The stiff board inside a padded chair back is open at the rear, and I'd like you to close it. The board is 288 mm square with 18 mm corners. From its lower edge two channels, 24 mm wide, run up 261 mm, 75 mm either side of the middle. Between them is a pocket of 106 x 248 mm. The ribs left beside the pocket are 10 mm wide.

Steel tubes, 20 mm across before powder coating, stand in the channels, with 0.3 mm left between their coating and your part. When someone drags the chair forward by the top of its back, with a force up to the chair's own weight, each tube's tip presses on your part with about 45 N. A 5 mm sheet of foam is glued to its outer face, and hard edges must not be felt through it. The finished back should look slim. We need 800 a year.

The tubes load this part across a channel 24 mm wide. Taking a strip 20 mm wide and 4 mm thick, resting on the channel's edges, 45 N gives 45 × 24 / 4 / 53 = 5 MPa, which plywood carries easily. A hand that pushes the chair in by its back presses on the lid over the pocket, which is wider. Taking 100 N on a strip 80 mm wide, that gives 100 × 106 / 4 / 213 = 12 MPa. Plywood carries this well along its face grain, so the face grain must run across the pocket's 106 mm. So 4 mm is enough, and it keeps the back slim.

The outline repeats the board's: 288 mm square with 18 mm corners. The edges then line up, and no step shows through the thin foam.

It is a plain lid without grooves or holes. The channels and pocket are complete in the other board, so the lid needs no exact register when it is glued on, and the 0.3 mm behind the tubes doesn't depend on where it lies. Glued to the ribs and the border, it closes the open side and stiffens the core.

A CNC router cuts it from stock sheet.

The model, in CadQuery:

```python
"""Rear core. A plain lid over the channels"""

import cadquery as cq

TUBE_D = 20
BACK_W, BACK_CORNER = 304, 26  # of the foam, inside the cloth
RIM = 8
REAR_CORE = 4
CHANNEL_DEPTH = 20.5
CORE_W, CORE_CORNER = BACK_W - 2 * RIM, BACK_CORNER - RIM
GLUE_Z = TUBE_D / 2 - CHANNEL_DEPTH  # the core's glue line, from the plane of the uprights
CORE_REAR = GLUE_Z - REAR_CORE

result = (
    cq.Workplane("XY")
    .workplane(offset=CORE_REAR)
    .rect(CORE_W, CORE_W)
    .extrude(REAR_CORE)
    .edges("|Z")
    .fillet(CORE_CORNER)
)
```
